- Job: keep a hollow welded boom square, 0.7 m behind its load of 4,000 N, and let the cables through.
- Datum: the inner face of the boom's top plate, on the boom's centreline.
- Side plates: inner faces 90 mm to either side.
- Underside plate: its inner face is 429.4 mm below the datum at this part's front, and falls away to the rear at 29.3°.
- Cables, all 220 mm below the datum: a moving 36 mm bundle in the middle, a 20 mm cable centred 42 mm to one side and a 15 mm cable 42 mm to the other. A rubber edging takes 6 mm all round.
- Place: inside a closed, painted boom. No hand reaches it later.
- 200 a year.

This plate holds the boom's section and carries little load itself, so I cut it from the same 10 mm S235 as a boom of this size would use. Laser cutting gives outline and hole in one pass.

It is 180 mm wide and 429 mm high, which fills the space between the sides and ends 0.4 mm above the underside plate. The lower edge stays square. Over 10 mm of thickness the slope opens that gap to 6 mm at the rear. That does no harm, as the plate is welded only to the two sides; a bevel would be an extra operation.

The outermost cable reaches 42 + 10 = 52 mm from the middle. A 130 mm hole less 6 mm of edging leaves a radius of 59 mm, so 7 mm stays free, and 25 mm of plate remains on each side. One round hole serves all three cables and takes one standard edging. The edges aren't dressed, since the boom closes over them.

CAD program (build123d, mm):

```python
"""Front diaphragm, laid flat: the origin is the datum, x runs down, y across the boom and z to the rear.

The boom's own figures count x rearward from the load, and heights from the floor.
"""

import math
from functools import cache
from build123d import *

PLATE = 10
EDGE_BREAK = 0.3  # off the cut edges that a hand meets; the column's plates are too large to tumble, and are dressed by hand
BOOM_W = 200
BOOM_TOP = 2362
MOUTH_X, MOUTH_Z = 216, 2183  # where the boom's sloping underside begins
POST_FRONT, POST_KNEE = 1635, 1386
SLOPE = math.degrees(math.atan2(MOUTH_Z - POST_KNEE, POST_FRONT - MOUTH_X))
DIAPHRAGMS = (700, 1170, POST_FRONT)
CABLE_WAY, CABLE_WAY_DROP = 130, 230  # in the diaphragms and the back plate, below the boom's top


def outline(points, at=Plane.XY):
    """A polygon as a face; a point's third number is the radius of its corner."""
    ends, edges = [], []
    for before, here, after in zip(points[-1:] + points[:-1], points, points[1:] + points[:1]):
        corner = Vector(*here[:2])
        back, on = [(Vector(*p[:2]) - corner).normalized() for p in (before, after)]
        radius, half = here[2] if len(here) > 2 else 0, math.radians(back.get_angle(on)) / 2
        run = radius / math.tan(half)
        ends.append((corner + back * run, corner + (back + on).normalized() * (radius / math.sin(half) - radius) if radius else None, corner + on * run))
    for (start, middle, end), following in zip(ends, ends[1:] + ends[:1]):
        if middle is not None:
            edges.append(Edge.make_three_point_arc(start, middle, end))
        if (following[0] - end).length > 1e-6:
            edges.append(Edge.make_line(end, following[0]))
    face = Face(Wire(edges))
    return at.location * (face if face.normal_at().Z > 0 else -face)


@cache
def tangent(angle):
    return math.tan(math.radians(angle))


def break_edges():
    """Breaks the cut edges on both sides of a flat or rolled plate."""
    chamfer([edge for side in faces().sort_by(SortBy.AREA)[-2:] for edge in side.edges()], EDGE_BREAK)


def plate(points, thickness, holes=(), dressed=False):
    """A flat piece cut from plate; holes are (x, y, diameter)."""
    with BuildPart() as piece:
        extrude(outline(points) if isinstance(points, list) else points, thickness)
        for x, y, d in holes:
            with Locations((x, y)):
                Hole(d / 2)
        if dressed:
            break_edges()
    return piece.part


def oblong(length, width):
    return [(0, -width / 2), (length, -width / 2), (length, width / 2), (0, width / 2)]


INSIDE = BOOM_W - 2 * PLATE
UNDER_TOP = BOOM_TOP - PLATE


def underside(x):
    """The height of the boom's lower edge."""
    return MOUTH_Z - (x - MOUTH_X) * tangent(SLOPE)


def diaphragm_low(x):
    return math.ceil(underside(x) + PLATE / math.cos(math.radians(SLOPE)))


low = diaphragm_low(DIAPHRAGMS[0])

result = plate(oblong(UNDER_TOP - low, INSIDE), PLATE, [(CABLE_WAY_DROP - PLATE, 0, CABLE_WAY)])
```
